Each wire guide wheel on our spark cutter runs at 5500 rpm in two small bearings inside a plastic cartridge. I need the screwed cap that closes the cartridge's back end and holds a wave spring against the rear bearing.

Measure inward from the cartridge's end face. The cartridge is 24 outside and slides through a 24 hole with the cap on. It has an M18 x 1 thread 8 deep, then a 16 bore. The bearing's outer ring starts at 11. The spring is 12 inside and 15.8 outside, and gives its 25 N when it is 1.5 high. The turning spindle ends at 7, with a nut 7 across flats round it. Wheel, bearings and spring are at the wire's voltage, up to 90 V, and emulsion gets everywhere. 800 a year.

The preload must not depend on how hard someone tightens the cap. So the head seats on the cartridge's end face, and a spigot reaches in to exactly 9.5. That leaves 1.5 to the bearing at 11, where the spring gives its 25 N.

Phenolic laminate insulates the live spring and spindle from the outside. It is turned from the solid, since 800 a year don't pay for a mould. The load is small for the four turns of M18 x 1 thread. A 2 mm relief behind the head lets the head seat fully.

The spigot is 15.8 in diameter, the same as the spring, and fits the 16 bore. A pocket 12 wide goes down to 5, which is 2 clear of the spindle's end and wide enough for the nut.

The head is 23 across, so the whole cartridge still passes its 24 hole. A slot 2 x 2 takes a broad screwdriver.

The model, in CadQuery:

```python
"""Cartridge cap."""

import cadquery as cq

WHEEL_SEATS = (-26, -14)
CAP_THREAD = 18
CAP_THREAD_Y = (-42, -34)
CAP_SLOT = 2
WAVE_SPRING = (12, 15.8, 1.5)

BEARINGS = {"625": (5, 8.5, 16, 5), "6001": (12, 17.1, 28, 8), "6203": (17, 24.4, 40, 12), "7203": (17, 26, 40, 12), "6204": (20, 28.6, 47, 14)}
WAVE_SPRING_Y, CAP_FLOOR_Y = WHEEL_SEATS[0] - BEARINGS["625"][3] - WAVE_SPRING[2], 5


def make_cartridge_cap():
    lead = 0.5
    top = WAVE_SPRING_Y - CAP_THREAD_Y[0]
    flange, relief, thread, nose = 23 / 2, (CAP_THREAD - 1.4) / 2, CAP_THREAD / 2, WAVE_SPRING[1] / 2

    cap = (
        cq.Workplane("XY")
        .polyline([
            (0, -4),
            (flange - lead, -4),
            (flange, -4 + lead),
            (flange, 0),
            (relief, 0),
            (relief, 2),
            (thread, 2),
            (thread, 6),
            (nose, 6),
            (nose, top - lead),
            (nose - lead, top),
            (0, top),
        ])
        .close()
        .revolve(360, (0, 0, 0), (0, 1, 0))
    )

    # clears the spindle's nut
    bore = (
        cq.Workplane("XZ", origin=(0, CAP_FLOOR_Y, 0))
        .circle(WAVE_SPRING[0] / 2)
        .extrude(-(top - CAP_FLOOR_Y))
    )
    slot = (
        cq.Workplane("XY")
        .box(CAP_SLOT, CAP_SLOT, 24, centered=(True, False, True))
        .translate((0, -4, 0))
    )
    return cap.cut(bore).cut(slot)


result = make_cartridge_cap()
```
